When a clock is fully wound, a small arm swings up and stops the key. This block carries the arm behind the clock's front plate. All depths are measured back from the plate's inner face.

- The plate has a mortise of 7 x 6 mm, with 1.6 mm corners, 5 mm deep. An M4 x 12 screw comes through it from the front and ends 6 mm behind the face.
- A 0.3 mm leaf spring, with an opening to match the mortise, is clamped between block and plate.
- The arm is 2 mm thick and lies along the mortise's 7 mm side. It turns on a 2 x 8 mm dowel pin, 10.6 mm deep.
- At rest, the arm's heel, 4.1 mm nearer the plate than the pin, must bear on the block. The heel spans 2.5 to 4 mm from the pin's axis, away from the tip; on the tip's side, the arm's edge runs 3.2 mm nearer the plate than the pin. The arm rises 10.6° and must then be stopped.
- The arm's tip, 19 mm from the pin, is pushed toward it with 120 N, about 12° sideways off the arm's length.
- Turning parts come within 8.8 mm of the screw's axis.

Fifty a year, indoors.

One screw alone would let the block turn when the arm pushes, so a milled tenon keys it to the plate. The tenon is 6.88 x 5.88 mm, with 0.12 mm of play, and 3.3 mm long: it passes the leaf spring and enters the plate by 3 mm.

The body is a 9 mm round, turned from brass C360, which keeps 4 mm clear of the turning parts. A slot 2.2 mm wide guides the 2 mm arm between cheeks of 3.4 mm, which the M4 hole thins to 2.5 mm at the pin. Its floor lies 6.5 mm behind the plate. There it meets the heel at rest, and its outer edge stops the arm when it has risen, so no separate stops are needed.

The M4 thread runs along the axis. The screw ends 0.5 mm short of the slot, clear of the arm. The cross hole is reamed to 1.98 mm, so that the bought 2 mm dowel is held by its press. It leaves 2.4 mm of metal to the open end.

CAD program (OpenSCAD, mm):

```openscad
// Stop block. The plate's inner face lies at z = 45 (GAP), and z grows toward the clock's front.

$fn = 96;

GAP = 45;
TENON = [7, 6, 1.6];  // the mortise's sides and corner radius
TENON_PLAY = 0.12;    // the tenon's play in it
DOWEL_HOLE = 1.98;
STOP_D = 9;
STOP_AT = 31;
STOP_FLOOR = 38.5;
STOP_PIVOT = 34.4;
STOP_T = 2;
LEAF_T = 0.3;
eps = 0.01;

module tenon() {
    r = TENON[2] - TENON_PLAY / 2;
    translate([0, 0, GAP - LEAF_T - eps])
        linear_extrude(3 + LEAF_T + eps)
            offset(r = r)
                square([TENON[0] - TENON_PLAY - 2 * r, TENON[1] - TENON_PLAY - 2 * r], center = true);
}

module bore() {
    translate([0, 0, STOP_AT - eps])
        cylinder(d = 4, h = GAP);
}

module cross_hole() {
    translate([0, 0, STOP_PIVOT])
        rotate([90, 0, 0])
            cylinder(d = DOWEL_HOLE, h = 20, center = true);
}

module slot() {
    translate([-STOP_D, -(STOP_T + 0.2) / 2, STOP_AT - eps])
        cube([2 * STOP_D, STOP_T + 0.2, STOP_FLOOR - STOP_AT + eps]);
}

difference() {
    union() {
        translate([0, 0, STOP_AT])
            cylinder(d = STOP_D, h = GAP - LEAF_T - STOP_AT);
        tenon();
    }
    bore();
    cross_hole();
    slot();
}
```
